Inside a 25 A high-voltage fuse link, this conductor must carry 27.5 A for years and melt within 75 s at 37.5 A, helped by a tin bead 2 mm across with a 0.7 mm hole, soldered on at mid-length. It is crimped 7 mm deep into two barrels that stand 30 mm apart, beside a straight 0.7 mm wire that takes all the pull, up to 60 N; in the barrels the two centres are 0.7 mm apart, with this one 0.4 mm off the axis of a surrounding tube of 6.4 mm bore. The link runs hot in outdoor air, and 30,000 are needed a year.

Silver keeps its resistance through years of heat, because it does not scale as copper does, and molten tin dissolves it well below its own melting point. At 0.5 diameter the free 30 mm has 2.4 mΩ cold. At 25 A it runs at about 160 °C, where it has 3.7 mΩ and loses 2.3 W. The opening times must be proved by test.

The wire is 44 long, straight in both barrels and bowed 1 mm sideways between them by 6° bends. The bow adds 0.1 mm of length, so the neighbour carries the pull. It also makes room for the bead: on a straight wire it would overlap the 0.7 wire, and with the bow it clears it by 0.35 and the tube by 0.8. A wire former straightens, bends and cuts it in one pass.

The model, in build123d:

```python
"""Element. Its straight ends lie on the z axis; the surrounding tube's axis is at x = -0.4 and the 0.7 wire's at x = -0.7, so it bows away from both."""

from math import radians, tan
from build123d import *

ELEMENT_D, FREE_L = 0.5, 30  # silver
BOW, BOW_ANGLE, BOW_R, CREST_L = 1, 6, 5, 6  # the element is bowed, so the strain wire bears the pull
CRIMP_L = 7
WIRE_L = FREE_L + 2 * CRIMP_L
BOW_RUN = BOW / tan(radians(BOW_ANGLE))


def element_line():
    crest = (WIRE_L - CREST_L) / 2
    start = crest - BOW_RUN
    with BuildLine(Plane.XZ) as line:
        FilletPolyline((0, 0), (0, start), (BOW, crest), (BOW, WIRE_L - crest), (0, WIRE_L - start), (0, WIRE_L), radius=BOW_R)
    return line.wire()


with BuildPart() as element:
    with BuildSketch():
        Circle(ELEMENT_D / 2)
    sweep(path=element_line())

result = element.part
```
